A thumb lever drives the ratchet of a hand-held dispenser, one dose per press. Distances run from its pivot toward the thumb.
- Pivot: fixed 3 mm pin between cheeks at least 14 mm apart.
- Swing: from 8° above square to the body to 6° below.
- Pawl: 8.4 mm wide, on a 2 mm pin at 29.5 mm, with a small leg spring that bears on the lever at 34 mm.
- Return spring: hooks under a 2 mm pin at 13 mm. This pin goes in from one side, after the lever is in place. Like the pawl's, it is 12.5 mm long and knurled at one end, to 2.2 mm across over a length of 1.2 mm.
- Cover: its inner face is 38 mm away. The lever passes a window 18.6 mm wide, from 10.5 mm above to 8.8 mm below the pivot's level, and should keep it closed against dirt.
- Thumb: 20 N at 54 mm; travel up to 16 mm.
- Wiped with 70% ethanol.
- 20,000 a year.

Two legs straddle the pawl. At the pawl's pin they are 8.9 mm apart inside and 13.8 mm over the outside, so they run between the cheeks with at least 0.1 mm a side. Each leg is just under 2.5 mm thick there. With the pawl against its stop, 20 N at the thumb bends them with 20 × 24.5 = 490 N mm at the pawl pin, or about 8 MPa. Glass-filled nylon carries that easily, and moulding forms legs, shield and tab in one piece.

The window is 19.3 mm long and the swing sweeps about 9 mm there, so a curved shield 28 mm long keeps it practically closed. Its radius of 37.6 mm clears the cover by 0.4 mm.

The tab is 18 mm wide and ends at 59 mm, where it travels 14.4 mm. It tapers from 8 to 4.6 mm and is cored from the hidden side, to lessen sink marks. The core has to pass between the legs and is only 8.8 mm wide, so 4.6 mm on each side of it stays solid through the tab's full thickness, and may still sink a little. The return spring's pin slips through a 2.25 mm hole in one leg and bottoms in a tight blind hole in the other.

The model, in CadQuery:

```python
"""Dispensing lever."""

from math import radians, tan
import cadquery as cq

WIDTH = 33
DRAFT, RIB_DRAFT = 1, 0.6
TAB_W, TAB_END, TAB_CORNER, TAB_ROOT, TAB_TIP = 18, 59, 4, 4, 2.3
SHIELD_IN, SHIELD_R, SHIELD_L, SHIELD_W = 34, 37.6, 28, 21
LEG_IN, LEG_OUT, LEG_H, LEG_EYE = 4.4, 6.9, 4.5, 3.2
PIVOT_D, PIN_D, PRESS, RUN = 3, 2, 0.02, 0.2
SPRING_PIN_R, PAWL_R = 13, 29.5
PIN_FLOOR, PIN_PASS = -6, 2.25  # the spring pin slips through one leg and bottoms, knurl first, in the other


def block(x0, x1, height, width, draft=RIB_DRAFT):
    """A drafted rib or pocket, at full size at depth x0."""
    plane = cq.Plane(origin=(x0, 0, 0), xDir=(0, 1, 0), normal=(-1, 0, 0))
    return cq.Workplane(plane).rect(height, width).extrude(x0 - x1, taper=draft)


def flare(depth):
    """What a width gains over this depth by its draft."""
    return 2 * depth * tan(radians(RIB_DRAFT))


def across(points, width):
    """A side outline in (x, y), drawn evenly across."""
    return cq.Workplane("XY").polyline(points).close().extrude(width / 2, both=True)


def make_dispensing_lever():
    """About its pivot, pointing to -x."""
    gap = block(4, -TAB_END, 20, 2 * LEG_IN + flare(SHIELD_IN + 4))
    tab = (
        across([(-SHIELD_IN - 2, -TAB_ROOT), (-SHIELD_IN - 2, TAB_ROOT), (-TAB_END, TAB_TIP), (-TAB_END, -TAB_TIP)], WIDTH)
        .intersect(block(-SHIELD_IN, -TAB_END - 1, 20, TAB_W, draft=DRAFT))
        .faces("<X").edges("|Y").fillet(TAB_CORNER)
        .faces("<Y or >Y").edges("not >X").fillet(1.7)
    )
    # closes the cover's window
    shield = (
        cq.Workplane("XY")
        .circle(SHIELD_R)
        .extrude(WIDTH / 2, both=True)
        .intersect(block(-SHIELD_IN, -TAB_END, SHIELD_L, SHIELD_W))
    )
    # between the legs and on into the tab
    hollow = across(
        [(4, -LEG_H), (4, LEG_H), (-SHIELD_IN, LEG_H + 1), (-SHIELD_IN, 1.9), (-54, 0.9), (-54, -0.9), (-SHIELD_IN, -1.9), (-SHIELD_IN, -LEG_H - 1)],
        WIDTH,
    ).intersect(gap)
    return (
        cq.Workplane("XY")
        .moveTo(0, -LEG_EYE)
        .threePointArc((LEG_EYE, 0), (0, LEG_EYE))
        .lineTo(-SHIELD_IN, LEG_H)
        .lineTo(-SHIELD_IN, -LEG_H)
        .close()
        .extrude(LEG_OUT, both=True)
        .union(shield)
        .union(tab)
        .cut(hollow)
        .copyWorkplane(cq.Workplane("XY", origin=(0, 0, LEG_OUT)))
        .pushPoints([(0, 0)])
        .hole(PIVOT_D + RUN)
        .pushPoints([(-PAWL_R, 0)])
        .hole(PIN_D - PRESS)
        .pushPoints([(-SPRING_PIN_R, 0)])
        .cboreHole(PIN_D - PRESS, PIN_PASS, LEG_OUT, LEG_OUT - PIN_FLOOR)
    )


result = make_dispensing_lever()
```
